Conduit enters an outdoor switch box through threaded holes, and the ones that aren't used must stay watertight. This part closes one of them.

- Hole: M25 x 1.5 to IEC 60423, with a little over 6 mm of thread, in a flat land 31 mm across.
- Seal: a flat rubber washer, 25 mm inside, 28.6 mm outside and 1 mm thick, squeezed to 0.8 mm against the land.
- An electrician fits and removes it from outside with a large flat screwdriver.
- IP66, −25 to +40 °C; flame retardant, like any wall of a 500 V enclosure.
- 100,000 a year.

The washer sets the head: 29 mm across, so it covers the rubber's full 28.6 mm and still sits within the land. The thread is 8.5 mm long. Less the 0.8 mm washer, 7.7 mm enters the hole and fills all its thread.

It is moulded in flame-retardant polycarbonate, with the thread formed in the tool, so nothing is cut afterwards. The tool parts under the head, which puts the parting line at the rim, outside the washer.

A solid plug would sink and spoil the thread. A 20.4 mm bore from behind leaves a wall of 2.3 mm at the crests, close to the 2.3 mm head. The driver slot is 10.5 x 2.6 mm and 2.2 mm deep, nearly through that head, so a pad behind it restores 1.7 mm of floor. A 0.6 mm chamfer starts the thread.

The model, in OpenSCAD:

```openscad
// Entry plug M25.

$fn = 128;

DRAFT = 0.6;
RIB = 1.6;
PLUG_HEAD = 2.3;
PLUG_BRIM = 2;
FAR_D = 25;
FAR_L = 8.5;
PLUG_SLOT = [10.5, 2.6, 2.2];

eps = 0.01;

// Drafted pad or pocket with round corners, narrowing from z0 down to z1.
// It runs on above z0 by over.
module pad(length, width, radius, z0, z1, over = eps) {
    hull()
        for (x = [-1, 1], y = [-1, 1])
            translate([x * (length / 2 - radius), y * (width / 2 - radius), z1])
                cylinder(h = z0 - z1 + over,
                         r1 = radius - (z0 - z1) * tan(DRAFT),
                         r2 = radius + over * tan(DRAFT));
}

// Drafted round boss or hole, narrowing from z0 up to z1, with a rounded top edge.
// It runs on below z0 by over.
module post(diameter, z0, z1, fillet, over = 0) {
    steps = 16;
    z = z1 - fillet;
    x = diameter / 2 - (z - z0) * tan(DRAFT) - fillet / cos(DRAFT);
    rotate_extrude()
        polygon(concat(
            [[0, z0 - over], [diameter / 2 + over * tan(DRAFT), z0 - over]],
            [for (i = [0 : steps])
                let (a = DRAFT + (90 - DRAFT) * i / steps)
                [x + fillet * cos(a), z + fillet * sin(a)]],
            [[0, z1]]
        ));
}

// Straight round body below the head, with a chamfered lower edge.
module body(diameter, length, chamfer) {
    r = diameter / 2;
    rotate_extrude()
        polygon([
            [0, -length],
            [r - chamfer, -length],
            [r, -length + chamfer],
            [r, eps],
            [0, eps]
        ]);
}

d = FAR_D;
length = FAR_L;

slot_l = PLUG_SLOT[0];
slot_w = PLUG_SLOT[1];
slot_h = PLUG_SLOT[2];

difference() {
    union() {
        difference() {
            union() {
                post(d + 2 * PLUG_BRIM, 0, PLUG_HEAD, 0.4);
                body(d, length, 0.6);
            }
            post(d - 4.6, -length, 0, 0.6, over = eps);
        }
        pad(slot_l + 3, slot_w + 3, 1.5, 0, -RIB);
    }
    pad(slot_l, slot_w, 0.3, PLUG_HEAD, PLUG_HEAD - slot_h);
}
```
